- Protects a canvas sleeve where a pivot screw passes through it into a wooden bar.
- Datum: the screw's axis.
- Inner neighbour: the bar's side, 24 mm deep with 3 mm rounded edges, so 18 mm of it is flat.
- Outer neighbour: canvas 0.7 mm thick, with a 15 mm round wooden spacer pressing on it, centred on the datum.
- The M6 screw passes through and turns with the bar.
- The canvas pulls the bar inward with about 400 N, and the sitter pushes it rearward with 225 N.
- It is sewn in while the canvas is flat. The bar must then slide past it.
- Gets damp with the canvas.
- Two to a chair, so 6,000 a year.

A flat strip of 16 x 1 mm webbing does this without a hem, because its long edges are woven. At 16 mm it stays on the bar's 18 mm flat, so it doesn't bend round the edges and catch as the bar goes in. It also backs the whole 15 mm spacer, so the canvas is pressed evenly.

The hole is 7 mm, which gives an M6 screw 0.5 mm all round and leaves 4.5 mm of webbing on either side. The strip is 50 mm long with the hole in the middle, so it can be sewn in either way up, with room for stitches above and below the spacer. It is punched and cut to length in one go by steel rule. The two cut ends are then overcast, so that they don't fray as the bar slides past.

The part in CadQuery (millimetres):

```python
"""Back patch. The origin is the middle of one short end; the screw's axis runs along Y, at X = 25."""

import cadquery as cq

patch_long = 50  # webbing that lines each sleeve round the bolt's hole
back_hole = 7
strap_w, strap_t = 16, 1  # 5/8 inch

back_patch = (
    cq.Workplane("XZ", origin=(patch_long / 2, 0, 0))
    .rect(patch_long, strap_w)
    .circle(back_hole / 2)
    .extrude(strap_t / 2, both=True)
)

result = back_patch
```
